A 23 g wind-up walking figure closes round its motor in two halves; this is the back half. Heights count from the floor, depths from the seam plane.

- Seam outline shared with the front half: trunk 25.4 mm wide from 8 mm up; arms 33 mm over both, 19.4 to 43.2 mm high; head 21.8 mm wide, crown at 63.2 mm.
- The front half's lips roll over a flat edge 1.2 mm proud of that outline: over the head above 48.2 mm, on each arm from 27.2 mm up over the shoulder, and on each hip from 10.6 to 17.3 mm.
- The motor reaches 10 mm behind the seam and rests against back and shoulders.
- A 1.5 mm shaft crosses the right side 24.95 mm up, 0.57 mm ahead of the seam.
- Legs 0.5 mm thick and 6 mm wide pass the underside 6.25 mm each side of the middle, swinging 2.1 mm each way.
- The box leaves 15 mm behind the seam.
- Printed all over; 50,000 a year.

The half must carry print, hold a motor and offer an edge for rolling. Sheet steel DC01 of 0.25 mm does all three: it is tinned and printed flat, blanked, drawn twice, trimmed and notched. At 50,000 a year the draw dies are justified.

The head is the deepest draw at 10.9 mm, the trunk is 10.7 mm and the arms are 5.9 mm. The bottom edge has a 2.5 mm radius, and arms and neck run into the trunk with blends of 1.2 and 1.5 mm, so the sheet meets no sharp corner.

The flange is 1.2 mm wide under the lips. Between them it drops to 0.65 mm, underneath to 0.35 mm, and at the neck it is trimmed back to the wall.

The shaft reaches 0.18 mm behind the seam; its notch reaches 0.63 mm, which leaves 0.45 mm. Each leg notch is 1.8 mm wide and runs 6 mm back. The leg's edge comes to 5.1 mm, so about 0.9 mm stays free.

The part in CadQuery (millimetres):

```python
"""Rear shell. X runs across, toward the side that the shaft crosses, Y up from the floor and Z back from the seam."""

import math
import cadquery as cq


def polar(radius, angle, centre=(0, 0)):
    return centre[0] + radius * math.cos(math.radians(angle)), centre[1] + radius * math.sin(math.radians(angle))


TIN = 0.25
UNDERSIDE, UNDERSIDE_R = 8, 2.5
TRUNK_R, CHEST = 10.7, 37.7  # the trunk rounds into the shoulders above CHEST
TRUNK_FLAT = 2  # half the flat on chest and back
CROWN, HEAD_R, CROWN_R, CHEEK_R, JAW = 63.2, 10.9, 8.7, 32, 41
TEMPLE = CROWN - CROWN_R
ARM_TOP, ARM_END, ARM_DEPTH, CUFF_DEPTH, ARM_R, DELTOID, DELTOID_R = 43.2, 19.4, 5.9, 5.4, 2.8, 37, 12
ARM_REACH, SHOULDER_R, HAND_R = 16.5, 5, 3.2  # the arms from the front
NECK_BLEND, ARM_BLEND, DIE_R = 1.5, 1.2, 0.5
FLANGE, RIM, KEEL, TRIM_R = 1.2, 0.65, 0.35, 0.9  # the flange under the lips, between them, and underneath
HEAD_LIP_END, ARM_LIP_END, ARM_LIP_SWEEP, HIP_LIP = 48.2, 27.2, 80, (10.6, 17.3)
NECK_SLIT = (ARM_TOP + RIM, 48)  # between the lips of head and arm the flange is trimmed back to the wall, and the seam lies open
ARBOR_NOTCH, LEG_NOTCH_L, LEG_NOTCH_W = 2.4, 12, 1.8
MAIN_MODULE = 0.4
SPREAD = 0.43
WHEEL_TEETH, PINION_TEETH = 32, 8  # of the motor's gears, which set the shaft's place
CRANK_AT = (0, 16.8)
TO_ARBOR = 86
CENTRES = (WHEEL_TEETH + PINION_TEETH) / 2 + SPREAD
ARBOR_AT = polar(MAIN_MODULE * CENTRES, TO_ARBOR, CRANK_AT)
SLIP = 0.05
LEG_PLAY = 0.1
CASE_SIDE = 5.6
PAD_H = 0.3
LEG_T = 0.5
PAD_PLANE = CASE_SIDE + PAD_H
LEG_PLANE = PAD_PLANE + LEG_PLAY


def trunk_profile(plane, wall):
    """One side of the trunk, on a plane through the edge of its flat."""
    radius, bottom, corner_r = TRUNK_R - wall, UNDERSIDE + wall, UNDERSIDE_R - wall
    return (
        cq.Workplane(plane, origin=(TRUNK_FLAT, 0, 0))
        .moveTo(0, bottom)
        .lineTo(radius - corner_r, bottom)
        .tangentArcPoint((radius, bottom + corner_r), relative=False)
        .lineTo(radius, CHEST)
        .tangentArcPoint((0, CHEST + radius), relative=False)
        .close()
    )


def trunk_body(wall):
    """Half a round-topped trunk."""
    side = trunk_profile("XY", wall).revolve(90, (0, 0), (0, -1))
    return trunk_profile("ZY", wall).extrude(2 * TRUNK_FLAT).union(side).union(side.mirror("YZ"))


def head_line(wall, down_to):
    """Cheek and crown of one side, from a height up to the middle."""
    drop = math.degrees(math.asin((TEMPLE - down_to) / CHEEK_R))
    centre = (HEAD_R - CHEEK_R, TEMPLE)
    return (
        cq.Workplane("XY")
        .moveTo(*polar(CHEEK_R - wall, -drop, centre))
        .threePointArc(polar(CHEEK_R - wall, -drop / 2, centre), (HEAD_R - wall, TEMPLE))
        .tangentArcPoint((HEAD_R - CROWN_R, CROWN - wall), relative=False)
        .lineTo(0, CROWN - wall)
    )


def head_body(wall):
    return head_line(wall, JAW).lineTo(0, JAW).close().revolve(180, (0, 0), (0, -1))


def arms_body(wall):
    """Both arms as one bar: deepest at the upper arm, falling toward the cuff and over the shoulder."""
    taper = math.degrees(math.atan2(ARM_DEPTH - CUFF_DEPTH, DELTOID - ARM_END))
    centre, radius = (DELTOID, ARM_DEPTH - DELTOID_R), DELTOID_R - wall
    shoulder_end = polar(radius, 90 + taper, centre)
    forearm_end = polar(DELTOID, 180 + taper, shoulder_end)
    side = (
        cq.Workplane("YZ")
        .moveTo(centre[0] + radius, centre[1])
        .threePointArc(polar(radius, 45, centre), shoulder_end)
        .lineTo(*forearm_end)
        .lineTo(forearm_end[0], centre[1])
        .close()
        .extrude(2 * ARM_REACH, both=True)
    )
    return (
        cq.Workplane("XY")
        .center(0, (ARM_TOP + ARM_END) / 2)
        .rect(2 * (ARM_REACH - wall), ARM_TOP - ARM_END - 2 * wall)
        .extrude(TRUNK_R)
        .edges("|Z and >Y").fillet(SHOULDER_R - wall)
        .edges("|Z and <Y").fillet(HAND_R - wall)
        .intersect(side)
        # the rim, without the line where shoulder and forearm meet
        .edges()
        .filter(lambda e: e.Center().z > 0.6 * ARM_DEPTH and abs(e.Center().y - shoulder_end[0]) > TIN)
        .fillet(ARM_R - wall)
    )


def is_joint(edge, skins):
    """Whether an edge off the seam lies where two skins meet."""
    middle = cq.Vertex.makeVertex(*edge.positionAt(0.5).toTuple())
    return edge.Center().z > TIN and all(skin.distance(middle) < 0.01 for skin in skins)


def figure_body(wall):
    """Half the figure, all blended together, on the flat land of its flange."""
    figure = head_body(wall)
    for body, blend in ((trunk_body(wall), NECK_BLEND), (arms_body(wall), ARM_BLEND)):
        skins = [cq.Compound.makeCompound(part.faces().vals()) for part in (figure, body)]
        figure = figure.union(body).edges().filter(lambda e: is_joint(e, skins)).fillet(blend + wall)
    slab = (
        cq.Workplane("XY")
        .box(3 * ARM_REACH, CROWN + UNDERSIDE, UNDERSIDE_R, centered=(True, False, False))
        .translate((0, 0, TIN - wall - UNDERSIDE_R))
    )
    figure = figure.union(slab)
    land = figure.faces("|Z").faces(">Z[1]").val()
    return figure.newObject(land.innerWires()[0].Edges()).fillet(DIE_R + wall)


def seam_outline(margin, corner_r=TRIM_R):
    """The figure's outline in the plane of the seam, with a margin round it."""
    figure = head_body(0).union(trunk_body(0)).union(arms_body(0))
    outline = figure.faces("<Z").val().outerWire()
    outline = outline.offset2D(margin + corner_r)[0].offset2D(-corner_r)[0]
    return cq.Workplane("XY").add(outline).toPending()


def trimmed_figure():
    slit = (
        cq.Workplane("XY")
        .center(0, sum(NECK_SLIT) / 2)
        .rect(2 * ARM_REACH, NECK_SLIT[1] - NECK_SLIT[0])
        .extrude(HEAD_R, both=True)
        .cut(seam_outline(SLIP, NECK_BLEND).extrude(2 * HEAD_R, both=True))
    )
    below = cq.Workplane("XY").box(4 * ARM_REACH, UNDERSIDE - KEEL, 4 * HEAD_R, centered=(True, False, True))
    return figure_body(0).intersect(seam_outline(RIM).extrude(2 * HEAD_R)).cut(slit).cut(below)


def seam_lips():
    """The five closed stretches of the seam: over the head, and down each arm and each hip."""
    head = head_line(0, HEAD_LIP_END)
    shoulder = (ARM_REACH - SHOULDER_R, ARM_TOP - SHOULDER_R)
    arm = (
        cq.Workplane("XY")
        .moveTo(ARM_REACH, ARM_LIP_END)
        .lineTo(ARM_REACH, shoulder[1])
        .tangentArcPoint(polar(SHOULDER_R, ARM_LIP_SWEEP, shoulder), relative=False)
    )
    hip = cq.Workplane("XY").moveTo(TRUNK_R + TRUNK_FLAT, HIP_LIP[0]).lineTo(TRUNK_R + TRUNK_FLAT, HIP_LIP[1])
    lips = cq.Workplane("XY")
    for line in (head, arm, hip):
        path = line.wire().val()
        ahead = path.tangentAt(0)
        across = cq.Plane(path.startPoint(), ahead.cross(cq.Vector(0, 0, 1)), ahead * -1)
        lips = lips.union(
            cq.Workplane(across)
            .moveTo(DIE_R + SLIP, 0)
            .rect(FLANGE - DIE_R - SLIP, TIN, centered=False)
            .sweep(path, transition="transformed")
        )
    return lips.mirror("YZ", union=True)


arbor_notch = (
    cq.Workplane("YZ")
    .center(ARBOR_AT[1], -ARBOR_AT[0] - ARBOR_NOTCH / 2)
    .slot2D(2 * ARBOR_NOTCH, ARBOR_NOTCH, 90)
    .extrude(2 * ARM_REACH)
)
leg_notches = (
    cq.Workplane("XZ")
    .rarray(2 * LEG_PLANE + LEG_T, 1, 2, 1)
    .slot2D(LEG_NOTCH_L, LEG_NOTCH_W, 90)
    .extrude(-UNDERSIDE - UNDERSIDE_R)
)

result = trimmed_figure().cut(figure_body(TIN)).union(seam_lips()).cut(arbor_notch).cut(leg_notches)
```
